Between a patrol robot's flat ABS deck and its turret, a neck has to keep rain off the deck's holes and house two antennas.

Measure from the deck and the robot's middle. Inside must lie a 102 mm mast hole 240 behind, a 24 mm post hole 122 right and 269 behind, a 130 × 90 cable window 10 behind, and 15 mm washers ±108 at 50 ahead and ±135 at 165 behind. The antennas, 38 × 38 × 14, lie at ±90, 136 ahead, their lead holes at ±121, 124 ahead.

The turret's skirt ends 45 above the deck. Its inside is 163 to each side, 107 ahead and 303 behind. It should overlap the neck by 10 or more, with room for a hollow seal.

Two 4.4 mm leads leave on the right, 27 up and 240 behind. The space must breathe. Sixty a year.

One vacuum-formed piece of ABS with 3 mm walls surrounds everything, and bonds to the deck with solvent because both are ABS. The form draws the sheet out to about 1.8 times its area, so it takes 5 mm sheet to leave walls of about 3.

The neck's walls stand 152 mm to each side, 98 ahead and 294 behind at the deck, and lean in by 3° to leave the tool. At the skirt's edge that leaves a gap of 11 to 14 mm, but 17 at the two front corners, where the neck is rounder than the skirt. A hollow seal 15 mm deep suits the rest; at those two corners it needs a 4 mm strip of rubber under it to reach the skirt. The neck is 58 high, so the turret laps it by 13. It is trimmed open at the top, below the formed corner, which leaves a straight wall for the seal.

The antennas lie ahead of the neck, so a pod 41 mm high grows out at each front corner, formed in the same pull with 7° of draft.

A 14 mm hole on the right takes a grommet for the two leads. An 8 mm hole low in one pod's front takes a membrane vent.

CAD program (CadQuery, mm):

```python
"""Plinth. The turret's neck, open at the top, with a pod for a satellite antenna at each front corner."""

import math
import cadquery as cq

WALL = 3
DECK_Z = 553
TURRET_DRAFT = 3
TURRET_R = 7
PLINTH_PLAN = [(120, -98), (152, -8), (152, 258), (122, 294)]
PLINTH_H, PLINTH_R, PLINTH_INLET, GLUE_LINE = 58, 10, 14, 0.1
POD_PLAN, POD_H, POD_DRAFT = [(59, -167), (165, -167), (165, -91), (100, -60), (59, -60)], 41, 7
BREATHER = (86, 15, 8)
MAST_Y = 240
UP = (0, 0, 1)
LEFT = (1, 0, 0)
REAR = (0, 1, 0)


def tan(angle):
    return math.tan(math.radians(angle))


def outline(points, z, inset):
    """A wire at height z through counterclockwise corners (x, y), drawn in by inset."""
    corners = [cq.Vector(x, y, z) for x, y in points]
    inward = [cq.Vector(UP).cross(b - a).normalized() for a, b in zip(corners, corners[1:] + corners[:1])]
    corners = [c + (m + n) * (inset / (1 + m.dot(n))) for c, m, n in zip(corners, inward[-1:] + inward[:-1], inward)]
    return cq.Wire.makePolygon(corners, close=True)


def both_sides(half):
    return half + [(-x, y) for x, y in half[::-1]]


HEAD_LEAD_Y = MAST_Y
HEAD_LEAD_Z = 580


def drafted(plan, height, draft, radius, inset):
    """A rounded boss over a plan, carried on below z = 0 for trimming."""
    boss = cq.Solid.makeLoft([outline(plan, z, inset + z * tan(draft)) for z in (-20, height - inset)])
    return cq.Workplane(obj=boss).edges().filter(lambda e: e.Center().z > -19).fillet(radius - inset)


def plinth_form(inset):
    return (
        drafted(POD_PLAN, POD_H, POD_DRAFT, TURRET_R, inset)
        .mirror("YZ", union=True)
        .union(drafted(both_sides(PLINTH_PLAN), PLINTH_H + PLINTH_R + 1, TURRET_DRAFT, PLINTH_R, inset))
    )


PLINTH_PORT = cq.Plane(
    origin=(-PLINTH_PLAN[1][0] + (HEAD_LEAD_Z - DECK_Z) * tan(TURRET_DRAFT), HEAD_LEAD_Y, HEAD_LEAD_Z - DECK_Z),
    xDir=REAR,
    normal=(-1, 0, tan(TURRET_DRAFT)),
)
VENT_PORT = cq.Plane(
    origin=(BREATHER[0], POD_PLAN[0][1] + BREATHER[1] * tan(POD_DRAFT), BREATHER[1]),
    xDir=LEFT,
    normal=(0, -1, tan(POD_DRAFT)),
)
PLINTH_HOLES = [(PLINTH_PORT, PLINTH_INLET), (VENT_PORT, BREATHER[2])]

plinth = (
    plinth_form(0)
    .cut(plinth_form(WALL))
    .intersect(
        cq.Workplane("XY", origin=(0, 60, GLUE_LINE))
        .box(400, 520, PLINTH_H - GLUE_LINE, centered=(True, True, False))
    )
)
for place, d in PLINTH_HOLES:
    plinth = plinth.cut(cq.Workplane(place).circle(d / 2).extrude(3 * WALL, both=True))

result = plinth
```
